Behind a small cover on the robot's flank sits the socket for the hand charger. Design the recess that it stands in, 4,000 a year.

Datum is the outside of the flank at the socket's centre; u runs along the flank, v up it, depth inward, in mm. The flank's wall is 3 thick, with a 63 × 38 window. The cover lies flush and carries two magnets, 6 across, at (−26, −14) and (26, 14), with their faces 4.5 deep. Yours must hold two more, 6 × 3, against them.

The socket has a 20 barrel and a 33 square flange with M3 holes at (±13, ±13), and stands 15 above the flange's seat. A steel plate 22 deep takes the plug's pull. It has M3 threads for the socket, and two for you at (−26, 14) and (26, −14). Splashes, daily use, and it shows when open.

It shows, and needs posts, a floor and a flange in one piece, so I mould it in PC-ABS.

The floor lies 20 mm deep and is 2 mm thick, so its back rests on the steel plate. Socket screws pass through into the steel, and the plug's pull never hangs on the plastic. The socket's top ends 5 mm deep, just below the cover's magnets.

Four corner posts share one design: 6.1 mm pockets down to 7.5 mm deep. Two hold magnets that meet the cover's at 4.5 mm, and two hide the heads of the screws into the plate. Between the posts about 42 mm stays free for the socket's flange and the plug.

Solid posts would sink as they cool, so each is hollowed from behind. The side walls are 2 mm, with 2° of draft. A flange 8 mm wider than the window all round lies behind the flank's wall and gives room for glue.

The model, in CadQuery:

```python
"""Socket cup. x is u and y is v; z = 0 on the flank's outside and points outward, so depths are negative."""

import math
import cadquery as cq

WALL = 3
DRAFT = 1
SONAR_PLATE = (75, 50)
SEAT_DEEP = 1.5
SOCKET_WINDOW = (SONAR_PLATE[0] - 12, SONAR_PLATE[1] - 12)
SOCKET_MAGNETS = [(-26, -14), (26, 14)]
CUP_SCREWS = [(-26, 14), (26, -14)]
CUP_FLOOR = (-22, -20)
CUP_SEAT = -7.5
CUP_POST, CUP_FILLET = 4.5, 1  # radii of the posts in the cup's corners, and of its floor's edge
SOCKET_D = 20
SOCKET_SCREWS = [(u, v) for u in (-13, 13) for v in (-13, 13)]


def outline(points, z, inset=0):
    """A counterclockwise, right-angled outline through (u, v, radius) corners, moved in by inset."""
    at, arcs, edges = [cq.Vector(u, v, z) for u, v, _ in points], [], []
    for k, p in enumerate(at):
        a, b = (at[k - 1] - p).normalized(), (at[(k + 1) % len(at)] - p).normalized()
        turn = 1 if b.cross(a).z > 0 else -1
        p, r = p + (a + b) * (turn * inset), points[k][2] - turn * inset
        arcs.append((p + a * r, p + (a + b) * (r - r / math.sqrt(2)), p + b * r))
    for k, arc in enumerate(arcs):
        edges.append(cq.Edge.makeThreePointArc(*arc))
        edges.append(cq.Edge.makeLine(arc[2], arcs[(k + 1) % len(arcs)][0]))
    return cq.Wire.assembleEdges(edges)


def both_sides(points):
    """The right half of an outline, and its mirror image."""
    return [*points, *[(-p[0], *p[1:]) for p in points[::-1]]]


def oblong(size, r, grow=0):
    w, h, r = size[0] / 2 + grow, size[1] / 2 + grow, r + grow
    return both_sides([(w, -h, r), (w, h, r)])


def drafted(points, a, b, draft):
    """A solid from level a to level b; it narrows toward b by draft."""
    inset = abs(b - a) * math.tan(math.radians(draft))
    return cq.Workplane(obj=cq.Solid.makeLoft([outline(points, a), outline(points, b, inset)], True))


def pins(spots, d, a, b):
    return cq.Workplane("XY", origin=(0, 0, a)).pushPoints(spots).circle(d / 2).extrude(b - a)


def cup_cores():
    """The hollows behind the cup's four posts."""
    (w, h), (x, y) = (v / 2 - 0.5 for v in SOCKET_WINDOW), (v - CUP_POST + 2 for v in SOCKET_MAGNETS[1])
    corners = [(x, y, 2.5), (w, y, 1.4), (w, h, 5.5), (x, h, 1.4)]
    core = drafted(corners, CUP_FLOOR[0] - 1, CUP_SEAT - 1.6, DRAFT).faces(">Z").edges().fillet(CUP_FILLET)
    return core.mirror("YZ", union=True).mirror("XZ", union=True)


(back, floor), corners = CUP_FLOOR, SOCKET_MAGNETS + CUP_SCREWS
(w, h), (x, y) = (v / 2 + 0.5 for v in SOCKET_WINDOW), (v - CUP_POST for v in SOCKET_MAGNETS[1])
between_posts = both_sides([(x, -h, 2), (x, -y, CUP_POST), (w, -y, 2), (w, y, 2), (x, y, CUP_POST), (x, h, 2)])

flange = (
    cq.Workplane("XY", origin=(0, 0, -WALL))
    .rect(SOCKET_WINDOW[0] + 16, SOCKET_WINDOW[1] + 16)
    .extrude(-2)
    .edges("|Z")
    .fillet(16)
)
body = drafted(oblong(SOCKET_WINDOW, 8, grow=2.5), -WALL - 2, back, 2).faces("<Z").edges().fillet(CUP_FILLET + 2)
hollow = drafted(between_posts, -2, floor, 2).faces("<Z").edges().fillet(CUP_FILLET)

# the body's root, where it leaves the flange
root = cq.selectors.BoxSelector((-w - 3, -h - 3, -WALL - 2.1), (w + 3, h + 3, -WALL - 1.9), boundingbox=True)

result = (
    flange.union(body)
    .edges(root)
    .fillet(CUP_FILLET)
    .cut(drafted(oblong(SOCKET_WINDOW, 8, grow=0.5), -2, -SEAT_DEEP - 3.2, 2))
    .cut(hollow)
    .cut(pins(corners, 6.1, -2, CUP_SEAT))
    .cut(cup_cores())
    .cut(pins(CUP_SCREWS + SOCKET_SCREWS, 3.4, back - 1, CUP_SEAT + 1))
    .cut(pins([(0, 0)], SOCKET_D + 0.4, back - 1, floor + 1))
)
```
